A lifting head on a round piston rod must not turn. A fixed upright rod beside it does that job, and I need that rod.

Heights are from the top of the cast aluminium boss that holds it. The boss has a blind socket, reamed to 10 mm and 14.5 deep; the last 0.5 mm is only 9.8 wide. The head slides on the rod with an eye 10.15 mm wide and 6.5 thick. The eye's underside is at 1.5 mm with the head down and at 31.5 mm with it up.

A skewed pallet pushes the eye sideways with 400 N, worst with the head up. Coolant drips on it, and the head moves up to six times a minute over two shifts. We build 3,000 stoppers a year with one rod each.

The worst case is 400 N at the upper edge of the raised eye, 38 mm above the boss. On a 10.03 mm rod that bends the root with 400 × 38 / 99 = 153 MPa. Quenched and tempered 42CrMo4 bears this easily.

The rod is turned from bar and ground centreless. Its sliding length is hard-chromed against wear and coolant, with the pressed end masked.

At 10.03 mm it is a press fit in the reamed socket and still runs free in the eye. The lower end has a slim lead-in, 0.5 mm on the radius over 1 mm, which starts the press straight and enters the narrower last half millimetre, so the rod goes to the floor. The length is 55 mm: 14.5 in the socket and 40.5 above it, 2.5 mm past the raised eye. The top has a 0.5 mm chamfer.

The model, in OpenSCAD:

```openscad
// Guide rod, upright. z = 0 is its lower end, on the socket's floor, 14.5 mm below the boss's top.

$fn = 96;

LEAD = 0.5;
GUIDE_D = 10;
GUIDE_TIGHT = 0.03;
GUIDE_H = 55;

GUIDE_R = (GUIDE_D + GUIDE_TIGHT) / 2;
GUIDE_OUT = [[GUIDE_R - LEAD, 0], [GUIDE_R, 1], [GUIDE_R, GUIDE_H - LEAD], [GUIDE_R - LEAD, GUIDE_H]];

// (radius, z) points, revolved about z.
rotate_extrude()
    polygon(concat([[0, 0]], GUIDE_OUT, [[0, GUIDE_H]]));
```
